This ring clamps an insert onto a GL45 bottle neck (cap thread 45.3 x 4 mm) and must spin freely round it when slack, without coming off. Heights count up from the top of the insert's flange, which is 42 mm wide and 2.5 mm thick. Above it, a 34.7 mm journal runs up to 2.7 mm, where a 35.4 mm bead begins; the insert is soft and is pushed in from below. The closed neck's rim lies at -5.5 mm. Hands close the ring with up to 2.5 N m, at 5 to 50 °C, and solvent doesn't reach it. It may be 60 mm across and should be light. We need 20,000 a year.

The ring stays dry and should be light, so it is moulded in polypropylene, with an unscrewing core for the thread.

The top wall is 2.5 mm thick, which leaves 0.2 mm of lift under the bead. Its opening narrows to 35 mm: the journal turns with 0.15 mm a side, and the bead has to squeeze through by 0.2 mm a side. A ramp of about 10 degrees leads it in. The opening is narrowest at a crest where core and cavity can meet, so neither ramp is an undercut.

A 42.5 mm pocket takes the flange. Below it, 14 mm of thread gives about two and a half turns on the neck, and a mouth widening to 48 mm leads the glass in.

For grip there are 40 flutes on a 51.8 mm body: 2.5 N m is then about 48 N on each side of the hand. The flutes lean by 1.3 degrees for draft. Walls are about 2 to 4 mm thick, and a plain band of 54 mm closes the lower edge.

The part in FreeCAD (millimetres):

```python
"""Screw ring: z = 0 on its lower edge; the top of the insert's flange bears at z = 25."""

from math import radians, sin, tan

import FreeCAD as App
import Part
from FreeCAD import Vector

DRAFT, ROOT_R = tan(radians(0.75)), 0.4
GL45_D = 45.3
RING_H = 27.5
RING_TOP_D = 49.8
RING_EDGE_R = 1
CROWN_D, CROWN_H = 37, 0.7
BAND_D, BAND_TOP_D, BAND_H, BAND_EDGE_R = 54, 53.4, 5, 0.4
RIB_D, RIB_TOP_D, RIB_TAPER_H, RIB_BLEND_R = 51.8, 51, 3.8, 10
FLUTES, FLUTE_R, FLUTE_ROOT_D, FLUTE_LEAN = 40, 2.1, 50, 1.3
RING_HOLE_D, HOLE_CREST_Z = 35, 27.1  # the insert's bead snaps through by 0.2 a side
HOLE_IN_D, HOLE_OUT_D = 35.7, 35.2  # shallow ramps for the bead, in and out
CEILING_Z, POCKET_Z, POCKET_D = 25, 22, 42.5  # the pocket takes the flange
MOUTH_D, MOUTH_H, GUIDE_D = 48, 2, 46  # leads the neck in
THREAD_Z, THREAD_TOP_Z = 7, 21  # two and a half turns on the neck


def profile(*corners):
    """A half section through corners (radius, z); a third number rounds that corner."""
    points = [Vector(corner[0], 0, corner[1]) for corner in corners]
    edges = []
    last = points[0]
    for i in range(1, len(points)):
        point = points[i]
        if len(corners[i]) == 3:
            radius = corners[i][2]
            back = (points[i - 1] - point).normalize()
            ahead = (points[(i + 1) % len(points)] - point).normalize()
            half_angle = back.getAngle(ahead) / 2
            setback = radius / tan(half_angle)
            start, end = point + back * setback, point + ahead * setback
            middle = point + (back + ahead).normalize() * (radius / sin(half_angle) - radius)
            edges.append(Part.LineSegment(last, start).toShape())
            edges.append(Part.Arc(start, middle, end).toShape())
            last = end
        else:
            edges.append(Part.LineSegment(last, point).toShape())
            last = point
    edges.append(Part.LineSegment(last, points[0]).toShape())
    return Part.Face(Part.Wire(edges))


def revolve(face):
    """A full turn of a half section about the z axis."""
    return face.revolve(Vector(0, 0, 0), Vector(0, 0, 1), 360)


# Fluted grip on a plain band
ring = revolve(profile((0, BAND_H), (RIB_D / 2, BAND_H), (RIB_TOP_D / 2, RING_H - RIB_TAPER_H, RIB_BLEND_R),
                       (RING_TOP_D / 2, RING_H - CROWN_H, RING_EDGE_R), (CROWN_D / 2, RING_H), (0, RING_H)))
flute = Part.makeCylinder(FLUTE_R, 2 * RING_H, Vector(0, 0, -RING_H))
flute.rotate(Vector(0, 0, 0), Vector(0, 1, 0), -FLUTE_LEAN)
flute.translate(Vector(FLUTE_ROOT_D / 2 + FLUTE_R, 0, BAND_H))
for i in range(FLUTES):
    ring = ring.cut(flute.rotated(Vector(0, 0, 0), Vector(0, 0, 1), i * 360 / FLUTES))
band = revolve(profile((0, 0), (BAND_D / 2, 0), (BAND_TOP_D / 2, BAND_H, BAND_EDGE_R), (0, BAND_H)))
ring = ring.fuse(band).removeSplitter()

# GL45 thread, flange pocket and the opening for the insert
bore = revolve(profile((0, 0), (MOUTH_D / 2, 0), (GUIDE_D / 2, MOUTH_H), (GL45_D / 2, THREAD_Z), (GL45_D / 2, THREAD_TOP_Z, ROOT_R),
                       (POCKET_D / 2 + DRAFT * (CEILING_Z - POCKET_Z), POCKET_Z), (POCKET_D / 2, CEILING_Z, ROOT_R),
                       (HOLE_IN_D / 2, CEILING_Z), (RING_HOLE_D / 2, HOLE_CREST_Z), (HOLE_OUT_D / 2, RING_H), (0, RING_H)))

result = ring.cut(bore).removeSplitter()
Part.show(result)
```
